A 550 mm long sample of 400 V busway needs its neutral conductor, rated like a phase: 400 A with at most 26.7 W lost per metre when hot, and 15 kA for 1 s. Measured from mid-length, it runs straight in a tightly packed stack to 165 mm each way, then moves 20 mm to the same side at both ends, so that from 227 mm to the tip at 275 mm it is a bare blade, parallel to the stack and 50.8 mm deep, that slides into a bolted joint. Shrink sleeve 0.3 mm thick covers everything between the blades and must not be cut by it; the sample is handled indoors, and 200 bars are needed a year.

The loss limit sets the copper. A 2 mm bar would lose 400² x 2.1e-8 / 101.6e-6 = 33 W/m, which is too much; 3 x 50.8 mm loses 22 W/m. In a 15 kA fault it warms by about (15,000 / 152e-6)² x 2.1e-8 / 3.4e6 = 60 K in one second.

It is ETP copper flat bar, cut, bent, bevelled and tinned, so that the blades stay good contacts. Two opposite bends of 29 degrees at each end make the 20 mm step. They lie between 170 and 210 mm from the middle, clear of both the packed stack and the bare blade. The centreline radius is 8 mm, so the inside radius of 6.5 mm is over twice the thickness and the copper bends without cracking.

The long edges are rounded to 0.8 mm to spare the sleeve. Each tip is bevelled by 0.5 mm a face at 15 degrees, to lead it into the joint.

The model, in CadQuery:

```python
"""Neutral bar."""

import math
import cadquery as cq

BAR_T = 3
BAR_H, BAR_EDGE_R = 50.8, 0.8  # 152 mm2 for 400 A
LEAD_IN, LEAD_ANGLE = 0.5, 15  # bevel on both faces of each tip
SLEEVE_T = 0.3
FILM_T = 0.2
ROOT_Y = 172
KNEE_Y = 208
TIP_Y = 275
BAR_BEND_R = 8
TIP_GAP = 11  # between all tips, for the joint pack's equal spacers
STACK_PITCH = BAR_T + 2 * (SLEEVE_T + FILM_T)
FAN = BAR_T + TIP_GAP - STACK_PITCH  # each live bar steps out this much further than its neighbour


def bar_path(offset, end):
    """The middle line of a bar whose ends step aside by offset."""
    half = [(0, ROOT_Y), (offset, KNEE_Y), (offset, end)]
    points = [(x, -y) for x, y in reversed(half)] + half
    return cq.Wire.makePolygon([cq.Vector(x, y, 0) for x, y in points]).fillet(BAR_BEND_R)


thickness = BAR_T
offset = 2 * FAN

bar = (
    cq.Workplane("XZ", origin=(offset, -TIP_Y, 0))
    .placeSketch(cq.Sketch().rect(thickness, BAR_H).vertices().fillet(BAR_EDGE_R))
    .sweep(bar_path(offset, TIP_Y))
)

face = thickness / 2
bevels = (
    cq.Workplane("XY", origin=(offset, 0, 0))
    .polyline([
        (face, TIP_Y),
        (face - LEAD_IN, TIP_Y),
        (face, TIP_Y - LEAD_IN / math.tan(math.radians(LEAD_ANGLE))),
    ])
    .close()
    .extrude(BAR_H, both=True)
    .mirror("YZ", (offset, 0, 0), union=True)
    .mirror("XZ", union=True)
)

result = bar.cut(bevels)
```
